Technicians reach a robot's electronics through a 228 × 426 mm opening in its deck, with 4 mm corner radii. The cover for it must lie flush with the deck's upper face. Two rails, 30 mm high and 232 mm apart, run along the opening's long sides. From the opening's centre, threaded M3 posts stand at (0, -198), (±104, -98), (±104, 2), (±104, 102), (0, 100) and (0, 116), their tops 2 mm below the deck's upper face. A soft foam seal under the edge pushes up lightly. The robot works in drizzle, and 300 covers are needed a year.

The posts lie 2 mm below the surface, so a flat 2 mm sheet comes out flush with no folds. I use aluminium 5052, laser cut and powder coated.

At 225 × 423 mm it has 1.5 mm of gap all round, enough for coating and the spread of the posts, and 3.5 mm to each rail, so it lifts straight out. Corner radii of 3 mm follow the opening.

Nine M3 holes are countersunk to 6.8 mm. At 90 degrees that sink is 1.7 mm deep and stays within the sheet, so every head lies flush.

The last screw is 95 mm from the rear edge. There only the sheet's stiffness presses on the foam, and I want that edge tested with water.

The model, in CadQuery:

```python
"""Hatch. The opening's centre is at x = 0, y = 100, the deck's upper face at z = 360; y runs to the rear."""

import cadquery as cq

DECK_Z = 360
SHEET = 2
UNDER_DECK = DECK_Z - SHEET
CLEAR = {3: 3.4, 4: 4.5, 5: 5.5, 6: 6.6, 8: 9, 10: 11}  # clearance holes, ISO 273
SINK_D = 6.8  # countersink for ISO 10642 M3
SIDES = (1, -1)  # left, right
HATCH_X, HATCH_FRONT, HATCH_REAR, HATCH_GAP = 114, -113, 313, 1.5
HATCH_SCREWS = [(0, 216), (0, -98), (0, 200), *[(s * 104, y) for s in SIDES for y in (2, 102, 202)]]

hatch = (
    cq.Workplane("XY", origin=(0, (HATCH_FRONT + HATCH_REAR) / 2, UNDER_DECK))
    .rect(2 * (HATCH_X - HATCH_GAP), HATCH_REAR - HATCH_FRONT - 2 * HATCH_GAP)
    .extrude(SHEET)
    .edges("|Z")
    .fillet(3)
    .faces(">Z")
    .workplane(origin=(0, 0, DECK_Z))
    .pushPoints(HATCH_SCREWS)
    .cskHole(CLEAR[3], SINK_D, 90)
)

result = hatch
```
